- Sealing ring of a pulse valve in a thin-film deposition system. A flat metal diaphragm closes on it and shuts off a source's vapour.
- Datum: the underside of the shut diaphragm.
- It lies in a ring groove in a steel block, 5.8 mm inside and 9.2 mm outside diameter, with its floor 3 mm below the datum. Both groove walls are steel lips 0.6 mm thick that end 0.3 mm below the datum. The outer lip can be bent inward once the ring is in.
- Vapour arrives through a 4.6 mm hole in the middle. None may pass over the ring or beneath it.
- A spring presses the diaphragm down with 110 N, through a flat stem tip 9.3 mm across. The valve lifts 0.5 mm.
- 180 °C, vacuum, trimethylaluminium, water vapour and ozone.
- 80 a year.

The seat has to seal a thin metal diaphragm with only 110 N, at 180 °C and in ozone. I turn it from PFA, which stands the heat and the vapours and is soft enough to follow the metal.

If the diaphragm met the whole ring, 5.8 to 9.2 mm in diameter, 110 N on 40 mm² would give under 3 MPa. So only a bead from 6.7 to 7.7 mm stands up: 110 N / 11.3 mm² = 9.7 MPa. It rises 0.3 mm above the steel lips, which keeps the diaphragm off them.

PFA expands far more than steel and creeps under load, so the ring fills its groove from wall to wall. Its outer edge slopes from 9.2 mm diameter, 1.2 mm below the bead, to 8.4 mm at the lip's tip. The outer lip is staked over this shoulder by 0.4 mm, so the ring can't lift with the diaphragm. The flat underside closes the path beneath.

The model, in CadQuery:

```python
"""Valve seat. Staked into its groove, hot or cold it can't lift or spread. The spring's 110 N press its narrow bead with 10 MPa."""

import cadquery as cq

SEAT = (5.8, 9.2, 3)
SEAT_PROUD = 0.3
SEAT_BEAD, STAKE_IN, STAKE_ROOT = (6.7, 7.7), 0.4, 1.2


def turned(*profile):
    """Revolves a profile of (diameter, z) about z."""
    points = [(d / 2, z) for d, z in profile]
    return cq.Workplane("XZ").polyline(points).close().revolve(360, (0, 0, 0), (0, 1, 0))


inner, outer, high = SEAT
seat = turned((inner, -high), (outer, -high), (outer, -STAKE_ROOT), (outer - 2 * STAKE_IN, -SEAT_PROUD), (SEAT_BEAD[1], 0), (SEAT_BEAD[0], 0),
              (inner, -SEAT_PROUD))

result = seat
```
